A mower's wheel leg swivels endlessly about an upright axis in two 6009 bearings (45 x 75 x 16). The part to design holds their outer rings. With its top as zero, the upper bearing lies at 0 to -16 mm and the lower at -26 to -42; a 4.76 mm frame plate with an 88.2 mm hole surrounds it at -6 to -11 and is welded to it. The wheel pushes up to 720 N sideways at the ground, 456 mm below the top, and its upward load comes in through the lower bearing. Both bearings must line up after welding, and they are fitted from opposite ends. There are four to a machine, 1,200 a year, used outdoors.

With the bearings only 26 mm between centres, the push at the ground is magnified: 720 × 448 / 26 = 12.4 kN on the lower one. Spread over a 75 x 16 mm seat that is about 10 MPa, so the material can be plain S235, which welds well to the plate.

The housing is a turned ring, 88 mm outside and 44 mm long, with walls of 6.5 mm round the seats. Welding would pull finished seats out of round and out of line, so they are bored afterwards.

Between them stands a land of 69 mm bore, 10 mm long. The lower bearing pushes up against it, and the upper one rests on it. The seats are 75.02 mm, so that the outer rings slide in and are held with retaining compound. The lower end reaches 2 mm past its bearing.

The model, in OpenSCAD:

```openscad
// Swivel housing. Heights are above the ground: its top, the brief's zero, is at z = 456.

$fn = 192;

BEARING_6009 = [45, 75, 16, 54];  // bore, outside, width, inner ring
SWIVEL_SEATS = [414, 440];  // 6009
SWIVEL_TOP = 456;

// The radius of a seat that its bearing slides into, H7.
function slip_seat(bearing) = bearing[1] / 2 + 0.012;

low = SWIVEL_SEATS[0];
high = SWIVEL_SEATS[1];
r = slip_seat(BEARING_6009);
size = 0.5;  // chamfer on the round edges of both end faces

module housing() {
    rotate_extrude()
        polygon([
            [r + size, low - 2], [44 - size, low - 2],
            [44, low - 2 + size], [44, SWIVEL_TOP - size],
            [44 - size, SWIVEL_TOP], [r + size, SWIVEL_TOP],
            [r, SWIVEL_TOP - size], [r, high],
            [34.5, high], [34.5, low + 16],
            [r, low + 16], [r, low - 2 + size]
        ]);
}

housing();
```
